- Carries torque from a motor shaft to the friction disc of its holding brake. The disc must slide freely along it.
- Datum: the front end of its seat on the shaft, z = 0, rear positive.
- Shaft: 18.02 mm seat to z = 13, with a 5 x 5 x 12 key standing 2 mm proud. The part is pushed on from behind.
- Disc: phenolic, with a boss 37.5 mm across. Its hole is cut to suit, from z = 6.7 to 13.8, and it is slid on from behind.
- Behind the disc lies a plate at z = 14.2 with a 20 mm bore. A blow can drive the shaft 0.6 mm towards it.
- Brake torque: up to 7 Nm.
- Play at the disc: at most 25 arc minutes.
- 5,000 a year.

Phenolic is weak under point loads, so I spread the torque over 18 teeth. At 14.9 mm radius 7 Nm is 470 N, or 26 N a tooth. That is about 4 MPa on the flanks where both parts are in full contact.

Teeth of this form are pressed and sintered in steel directly. They run from 14 to 15.8 mm radius, which leaves the disc's boss a wall of 2.7 mm. With 0.05 mm of play on each flank, the disc can turn 23 minutes.

The hub is 13 mm long and ends 1.2 mm before the plate, twice what a blow can take up. The rear ends of the teeth are chamfered over about 1.1 mm so that the disc finds them.

The bore is ground to 18 mm for a light press fit, with a lead-in at the front. A keyway 2.3 mm deep takes the torque, and 2.4 mm of metal remains over its corners.

The model, in build123d:

```python
"""Brake hub."""

from build123d import *

KEY_W = 5
HUB_KEYWAY = 2.3
HUB_SEAT_D = 18
SLIP = 0.03
SPLINE_TEETH, SPLINE_TIP_R, SPLINE_ROOT_R, SPLINE_TIP_W, SPLINE_ROOT_W = 18, 15.8, 14, 1.8, 3
BRAKE_HUB_L = 13
HUB_LEAD_IN = 0.3
TOOTH_LEAD_IN = 1.2


def half_section(points, plane=Plane.XZ):
    """A closed (radius, z) contour, ready to revolve."""
    with BuildSketch(plane) as section:
        Polygon(*points, align=None)
    return section.sketch


def from_front(points, z):
    """Places for holes that go rearward from a face at z."""
    return [Location((x, y, z), (180, 0, 0)) for x, y in points]


def keyway(bore):
    with BuildSketch() as sketch:
        Rectangle(KEY_W + SLIP, bore / 2 + HUB_KEYWAY, align=(Align.CENTER, Align.MAX))
    return sketch.sketch


def spline(z, play=0, room=0):
    """The toothed outline of the hub, or with play and room that of the hole in the disc."""
    wider = play - room * (SPLINE_ROOT_W - SPLINE_TIP_W) / 2 / (SPLINE_TIP_R - SPLINE_ROOT_R)
    flank = [(SPLINE_ROOT_R + room, SPLINE_ROOT_W / 2 + wider), (SPLINE_TIP_R + room, SPLINE_TIP_W / 2 + wider)]
    tooth = [(r, -w) for r, w in flank] + flank[::-1]
    with BuildSketch(Plane.XY.offset(z)) as sketch:
        Polygon(*[Vector(p).rotate(Axis.Z, 360 / SPLINE_TEETH * k + 90) for k in range(SPLINE_TEETH) for p in tooth], align=None)
    return sketch.sketch


TOOTH_CHAMFER = [(SPLINE_ROOT_R - 0.2, BRAKE_HUB_L), (SPLINE_TIP_R + 0.2, BRAKE_HUB_L - TOOTH_LEAD_IN)]

with BuildPart() as hub:
    extrude(spline(0), amount=BRAKE_HUB_L)
    revolve(half_section([*TOOTH_CHAMFER, (TOOTH_CHAMFER[1][0], BRAKE_HUB_L)]), Axis.Z, mode=Mode.SUBTRACT)
    with Locations(*from_front([(0, 0)], 0)):
        CounterSinkHole(HUB_SEAT_D / 2, HUB_SEAT_D / 2 + HUB_LEAD_IN, BRAKE_HUB_L, 90)
    extrude(keyway(HUB_SEAT_D), amount=BRAKE_HUB_L, mode=Mode.SUBTRACT)

result = hub.part
```
